- Two of these work in a reversible ratchet head: one drives while a cam holds the other clear. One shape must serve both sides. 100,000 a year.
- Datum: the axis of the part's round seat in the head, 3.1 mm across; x forward, y outward.
- Gear axis at x 14, y −1.9. The gear has 72 teeth, 14.8 mm across tips and 14.1 mm across roots, with straight flanks.
- The working thrust runs 15° outward from x. It reaches 11 kN at the 62 N m proof torque.
- Room between floor and cover: 7.4 mm.
- Spring: 3 mm outside, 2.4 mm inside, 3 mm long in mesh. It bears on a wall parallel to the thrust line, 4.2 mm outboard, and acts 4 mm from the seat's axis.
- Cam: when parking the part, its corner, of 0.5 mm radius, is centred at x 3.82, y −0.33. The teeth must then clear the gear.
- Greased, not sealed.

At 11 kN this should be a straight strut, not a lever on a pin. It is 2.4 mm wide and 7.2 mm high, which gives about 650 MPa of compression. A 3 mm round heel turns in the seat and passes the thrust to the head.

Five teeth share the load. They mesh 0.2 to 0.32 mm deep, the inner ones less, so that all five swing out together. The flanks bear about 810 MPa on average, so the steel is 42CrMo4 at 52 HRC.

The cam's corner lifts the 2.4 mm strut by 6.4°, and the teeth then clear the gear by 0.25 mm as drawn. Loose fits eat into that, so the heel's size is held closely.

A 2.3 mm peg, 1.4 mm long, centres the spring. It sits at mid-height, so the same part turned over fits the other side. Powder moulding makes teeth, heel and peg in one go. Teeth and heel have no draft and bear over their full height.

The model, in FreeCAD:

```python
"""Pawl, from the axis of its heel at mid-height. Here x runs along the thrust, 15° outward from the brief's x."""

import math

import FreeCAD as App
import Part
from FreeCAD import Vector

FACE = 6.5  # half the head's thickness
POCKET_Z = 2.5
HEEL_X = -14
HEEL_Y = 1.9
COVER_T = 1.6
LEDGE_Z = COVER_T - FACE
TEETH, TIP_R, ROOT_R = 72, 7.4, 7.05
TIP_LAND, ROOT_LAND = 0.05, 0.04  # half of each land, as a share of the pitch
END_PLAY = 0.1
TEETH_LOW, TEETH_HIGH = LEDGE_Z + END_PLAY, POCKET_Z - END_PLAY
HEEL_D, PAWL_H, PAWL_W, INNER_L, BACK_L = 3, TEETH_HIGH - TEETH_LOW, 2.4, 6, 8.2
PAWL_ANGLE = 15
PAWL_FIRST, PAWL_ROOT = 22.5, TIP_R + 0.03  # the first tooth, in degrees round the gear from the centre line
PAWL_BITES = (0.2, 0.3, 0.32, 0.32, 0.32)  # depth in mesh; the inner teeth are lower, so that all five lift out together
PEG_X, PEG_D, PEG_L = 4, 2.3, 1.4


def polar(r, angle):
    return Vector(r * math.cos(math.radians(angle)), r * math.sin(math.radians(angle)), 0)


def half_gap(r):
    """Half the gap between two of the gear's teeth at this radius, as a share of the pitch."""
    return ROOT_LAND + (0.5 - ROOT_LAND - TIP_LAND) * (r - ROOT_R) / (TIP_R - ROOT_R)


gear, half = polar(-HEEL_X, -PAWL_ANGLE) + polar(-HEEL_Y, 90 - PAWL_ANGLE), PAWL_W / 2
teeth = [gear + polar(r, 180 - PAWL_ANGLE - PAWL_FIRST - (k + side * half_gap(r)) * 360 / TEETH)
         for k, bite in enumerate(PAWL_BITES) for r, side in ((PAWL_ROOT, -1), (TIP_R - bite, -1), (TIP_R - bite, 1), (PAWL_ROOT, 1))]

# without draft, so that teeth and heel bear over their whole height
heel = Part.makeCylinder(HEEL_D / 2, PAWL_H, Vector(0, 0, -PAWL_H / 2))
outline = [Vector(0, -half, 0), Vector(INNER_L, -half, 0), *teeth, Vector(BACK_L, half, 0), Vector(0, half, 0)]
profile = Part.Face(Part.makePolygon(outline + outline[:1]))
pawl = profile.extrude(Vector(0, 0, PAWL_H)).translated(Vector(0, 0, -PAWL_H / 2))
peg = Part.makeCylinder(PEG_D / 2, PEG_L, Vector(PEG_X, half, 0), Vector(0, 1, 0))

result = pawl.fuse(heel).fuse(peg).removeSplitter()
Part.show(result)
```
